A rover's flat deck closes a raised opening in its body, and blown sand of 0.3 to 0.6 mm grain must not get in between them. Design the seal. Measure from the opening's centre, in mm.

The body offers a level rim: its flat part runs from x ±176 to ±201 along the sides and from y ±190 to ±218 at the ends. In each corner, beyond x ±74, the rim widens inward to y ±136.

Eighteen M5 rivet nuts sit in the rim at x ±190 with y 0, ±95 and ±190, at (±95, ±205) and at (±127, ±147). Their heads are 10 across and 1 high, and the deck is screwed down on to them.

Eight sockets and buttons stand on the corners at x ±102 and ±152, y ±172. The deck has 32 holes round them, and 42 round the one at (152, 172). Sand can fall through those holes too. The deck comes off often. Five a year.

The nut heads fix the closed gap at 1 mm. Foam 1.5 mm thick is then squeezed by a third, and no one can crush it by overtightening. Self-adhesive foam stays on the body when the deck is lifted.

It is one piece, 402 x 436 mm outside, so there are no joints to leak. Laser cutting suits that outline at five a year without a die.

The inner edge follows the rim, with wide corners that ring each socket and button. The openings there match the deck's, 32 mm and once 42 mm, so sand that falls through the deck lands on the rim and is kept from the main opening.

Holes of 11 mm clear the nut heads by 0.5 mm all round, so the foam isn't pinched on top of them. The narrowest foam left beside a nut is 5.5 mm.

The part in build123d (millimetres):

```python
"""Deck gasket. Lies on the tub's flanges and the cross members, and rings each socket and button."""

from build123d import *

THIN_R = 2
THICK, THICK_R = 3, 4  # structural sheet and its inside bend radius
THICK_BEND = THICK + THICK_R
WALL_X = 208  # half the width
BAY_Y = 222
FLANGE_W = 32
MEMBER_T = 2
MEMBER_BEND = MEMBER_T + THIN_R
LEDGE_X, LEDGE_Y, LEDGE_R = 74, 136, 5  # inner corner of the two ledges on each member's top flange
DEVICE_X, DEVICE_Y, LEDGE_SCREW_Y = (102, 152), 172, 147  # sockets and buttons on the ledges, which stay when the deck comes off
GASKET_T = 1.5
DECK_SCREW_X, DECK_SCREW_STEP, DECK_SCREW_Y = 190, 95, 205
DEVICE_WAY, STOP_WAY = 32, 42  # the deck's holes round sockets and buttons
SIDES = (-1, 1)
ABOUT = Rot(0, 0, 180)


def within(parents, places):
    return [parent * p for parent in parents for p in places]


ENDS = [Location(), ABOUT]  # front and rear
DEVICE_HOLES = [Pos(x, -DEVICE_Y) for x in sorted(s * x for s in SIDES for x in DEVICE_X)]
SIDE_SCREWS = [Pos(s * DECK_SCREW_X, k * DECK_SCREW_STEP) for s in SIDES for k in range(-2, 3)]
END_SCREWS = [Pos(s * x, -y) for s in SIDES for x, y in ((DECK_SCREW_STEP, DECK_SCREW_Y), (sum(DEVICE_X) / 2, LEDGE_SCREW_Y))]
DECK_SCREWS = SIDE_SCREWS + within(ENDS, END_SCREWS)

with BuildPart() as gasket:
    with BuildSketch():
        RectangleRounded(2 * (WALL_X - THICK_BEND), 2 * (BAY_Y - MEMBER_BEND), 5)
        RectangleRounded(2 * (WALL_X - FLANGE_W), 2 * LEDGE_Y, LEDGE_R, mode=Mode.SUBTRACT)
        RectangleRounded(2 * LEDGE_X, 2 * (BAY_Y - FLANGE_W), LEDGE_R, mode=Mode.SUBTRACT)
        with Locations(*DECK_SCREWS):
            Circle(11 / 2, mode=Mode.SUBTRACT)  # round the rivet nuts' heads
        with Locations(*within(ENDS, DEVICE_HOLES)):
            Circle(DEVICE_WAY / 2, mode=Mode.SUBTRACT)
        with Locations((DEVICE_X[1], DEVICE_Y)):
            Circle(STOP_WAY / 2, mode=Mode.SUBTRACT)
    extrude(amount=GASKET_T)

result = gasket.part
```
